Design the fixed half of a folding drone arm's hinge. Origin on the arm's axis; x runs out along the arm, y toward the hinge pin, z across the stub's height.

The body's hollow stub ends at x -8. Inside it is 29 mm high, and its width tapers from 34.9 mm at z 14.5 to 33.9 mm at z -14.5. M3 screws enter from both skins at (-30, ±8.5) and (-19, 0).

The hinge pin, 5 × 30 mm, passes through y 15.4, z -7.2 at x 0, and leans 25 degrees toward +y. The arm's lug on it, with bushes and springs, is 21.1 mm wide and 5.5 mm in radius. On the side away from the pin the arm is cut out from x 6 to 19.2, starting 5.8 mm from its axis at x 6 and 6.5 mm at x 19.2. There the root must fill a cone shared with the arm, on which a locking sleeve wedges: radius 15.7 mm at x 8, 14.8 mm at x 19.

Rotor thrust of 44 N acts at x 277. The arm folds 125 degrees about the pin, toward +y. A 6 mm cable bundle passes through and moves with the fold. Rain; 15,000 a year.

The thrust bends the root at its screws by 44 × 0.303 = 13.3 N m. Across the 29 mm between the stub's skins that is 460 N in each, or about 153 N for each of its three screws.

Die-cast A380 gives this shape at 15,000 a year, with machining only where it must fit. The shank is a hollow box, 33.6 mm wide. Its top and bottom are milled to 29 mm, and the M3 threads lie in walls at least 3.7 mm thick.

The fork and the tongue are turned 25 degrees about the arm's axis, to follow the pin. The fork is milled to 21.1 mm, since that width sets how far the lug's springs are squeezed. Its cheeks are about 4.6 mm thick, and their holes are reamed 0.02 mm under the pin's size to grip it.

Opposite the pin, the tongue carries the 5 degree cone out to x 19. The cable bore starts at 18 mm and widens outward, so its core draws out and the bundle has room to move.

CAD program (FreeCAD, mm):

```python
"""Left rear hinge root."""

import math
import FreeCAD as App
import Part
from FreeCAD import Vector

DRAFT = 1
CAST_DRAFT = 1.5
CORE_DRAFT = 2
PIN_PRESS = 0.02
REAR_LEAN = 25  # lifts the folded rear arm over the front one
PIN_Y = 17
PIN_D = 5
LUG_R = 5.5
LUG_HALF = 9
HINGE_FLANGE = 1
HINGE_DISC = 0.56
FORK_HALF, FORK_START, FORK_CORNER = LUG_HALF + HINGE_FLANGE + HINGE_DISC, 3, 5
STUB_END = -8
SHANK_START, SHANK_END, SHANK_WIDE, SHANK_HIGH = -38, -6, 16.8, 14.5
ROOT_SCREWS = [(-30, -8.5), (-30, 8.5), (-19, 0)]
JOINT_X, JOINT_R, TONGUE_END, TONGUE_Y, CABLE_BORE = 6, 15, 19, -6, 18  # tongue and bore
WEDGE = 5  # degrees of the cone on tongue and knuckle

XY = App.Placement()
YZ = App.Placement(Vector(0, 0, 0), App.Rotation(Vector(1, 1, 1), 120))


def tan(angle):
    return math.tan(math.radians(angle))


def rect(x0, x1, y0, y1, r=0):
    return [(x0, y0, r), (x1, y0, r), (x1, y1, r), (x0, y1, r)]


def centred(wide, high, r=0):
    return rect(-wide / 2, wide / 2, -high / 2, high / 2, r)


def inset(corners, by):
    """A smaller rectangle, its corner arcs on the same centres."""
    (x0, y0, r), (x1, y1, _) = corners[0], corners[2]
    return rect(x0 + by, x1 - by, y0 + by, y1 - by, r and r - by)


def outline(corners, z):
    """A closed wire at height z through corners (x, y) or (x, y, radius)."""
    points = [Vector(c[0], c[1], z) for c in corners]
    ends, arcs = [], []
    for k, c in enumerate(corners):
        p, r = points[k], (*c, 0)[2]
        u = (p - points[k - 1]).normalize()
        v = (points[(k + 1) % len(points)] - p).normalize()
        half = u.getAngle(v) / 2
        start = p - u * (r * math.tan(half))
        end = p + v * (r * math.tan(half))
        ends.append((start, end))
        if r:
            middle = p + (v - u).normalize() * (r * (1 / math.cos(half) - 1))
            arcs.append(Part.Arc(start, middle, end).toShape())
        else:
            arcs.append(None)
    edges = []
    for k, arc in enumerate(arcs):
        if (ends[k][0] - ends[k - 1][1]).Length > 1e-6:
            edges.append(Part.LineSegment(ends[k - 1][1], ends[k][0]).toShape())
        if arc:
            edges.append(arc)
    return Part.Wire(edges)


def pad(corners, z0, z1, draft=DRAFT, on=XY):
    """An extrusion from z0 to z1 that narrows by the draft."""
    if draft:
        narrowed = inset(corners, abs(z1 - z0) * tan(draft))
        solid = Part.makeLoft([outline(corners, z0), outline(narrowed, z1)], True, True)
    else:
        solid = Part.Face(outline(corners, z0)).extrude(Vector(0, 0, z1 - z0))
    return solid.transformed(on.toMatrix())


def post(d, z0, z1, draft, on):
    """A round boss, d across at z0."""
    high = z1 - z0
    cone = Part.makeCone(d / 2, d / 2 - high * tan(draft), high, Vector(0, 0, z0))
    return cone.transformed(on.toMatrix())


def seat_r(x):
    """The taper that guides the lock sleeve."""
    return JOINT_R - (x - JOINT_X) * tan(DRAFT)


def wedge_r(x):
    """The cone on which the sleeve wedges tongue and knuckle together."""
    return seat_r(TONGUE_END) + (TONGUE_END - x) * tan(WEDGE)


def hinge_planes(lean):
    """Square to the arm, and square to the pin."""
    plan = App.Placement(Vector(0, 0, 0), App.Rotation(Vector(1, 0, 0), lean))
    return plan * YZ, plan


def root_casting(lean):
    across, plan = hinge_planes(lean)
    top = PIN_Y + LUG_R

    fork = pad([(SHANK_END, 6), (LUG_R, 6.4, 1), (LUG_R, top, LUG_R - 0.1), (SHANK_END, top + 0.3)], -16, 16, 0, plan)
    fork = fork.common(pad(rect(0, 30, -15.3, 15.3), SHANK_END, JOINT_X, CAST_DRAFT, across))
    fork = fork.fuse(pad(rect(6, top + 0.3, -15.3, 15.3), SHANK_END, STUB_END + 0.1, 3, across))  # ties the fork's two lugs
    fork = fork.removeSplitter()

    tongue = post(2 * wedge_r(JOINT_X), JOINT_X, TONGUE_END, WEDGE, across)
    tongue = tongue.common(pad(rect(-20, TONGUE_Y, -20, 20), JOINT_X, TONGUE_END, 3, across))

    root = pad(centred(2 * SHANK_WIDE, 2 * SHANK_HIGH + 2.2, 3), SHANK_END, SHANK_START, DRAFT, YZ)
    root = root.fuse(post(2 * JOINT_R + 2.8, SHANK_END, JOINT_X, CAST_DRAFT, across))
    root = root.fuse(fork).fuse(tongue).removeSplitter()
    root = root.cut(pad(centred(27.6, 21.6, 5), SHANK_START, SHANK_END - 3, CORE_DRAFT, YZ))
    return root.cut(post(CABLE_BORE, SHANK_END - 3, TONGUE_END, -CORE_DRAFT, across))


lean = -REAR_LEAN

across, plan = hinge_planes(lean)
root = root_casting(lean)
for side in (-1, 1):
    root = root.cut(pad(rect(SHANK_START - 1, STUB_END + 0.3, -30, 30), side * SHANK_HIGH, side * 30, 0))
for x, y in ROOT_SCREWS:
    root = root.cut(Part.makeCylinder(3 / 2, 2 * SHANK_HIGH, Vector(x, y, -SHANK_HIGH)))
root = root.cut(pad(rect(FORK_START, 30, -FORK_HALF, FORK_HALF, FORK_CORNER), SHANK_END, JOINT_X + 1, 0, across))
pin = Part.makeCylinder((PIN_D - PIN_PRESS) / 2, 40, Vector(0, PIN_Y, -20))
root = root.cut(pin.transformed(plan.toMatrix()))

result = root.removeSplitter()
Part.show(result)
```
